Inside a robot's spring balancer, the inner end of a hollow piston rod needs something to slide on, so that the rod stays straight in its case.

The guide stands in a pocket of the case's steel head, 45.2 mm wide and 10 mm deep; the pocket's floor is zero. A bronze bush of 45.5 mm bore in the rod runs on it. At rest the bush covers 22 to 62 mm. It moves out by 224 mm in normal work, and by 290 mm at the very most. Behind the bush the rod's bore is 50 mm, closed by a plug that stands at 548 mm when the rod is at rest.

The unit's own weight presses the bush sideways with about 250 N. The space is greased and closed. We need 1,600 a year.

The bush may never run off the end. At the extreme stroke its far edge is at 62 + 290 = 352 mm, so I make the guide 370 mm long. With the rod at rest, that end is still far from the plug.

Drawn S355 tube, 45 mm outside, already has a round and smooth surface, so it is only sawn and turned at the ends. It runs in the bush with 0.5 mm of play and clears the rod's bore by 2.5 mm all round. It is welded into the head's pocket, as both are steel and stay together.

The bore is 35 mm. In normal work the bush reaches 286 mm, about 276 mm beyond the pocket, and 250 N there gives 69 Nm, or 12 MPa in this section. The guide bends by less than 0.1 mm, well inside the bush's play. A 1 mm chamfer on the free end lets the bush slide on at assembly.

The part in CadQuery (millimetres):

```python
"""Guide tube. The pocket's floor, zero in the brief, is at z = 50 here; the free end is at z = 420."""

import cadquery as cq

Z_FLOOR, Z_END = 50, 420
OUTER, INNER = 45, 35  # diameters
CHAMFER = 1

result = (
    cq.Workplane("XY", origin=(0, 0, Z_FLOOR))
    .circle(OUTER / 2)
    .circle(INNER / 2)
    .extrude(Z_END - Z_FLOOR)
    # a lead-in chamfer on every outside corner
    .faces("|Z")
    .edges()
    .chamfer(CHAMFER)
)
```
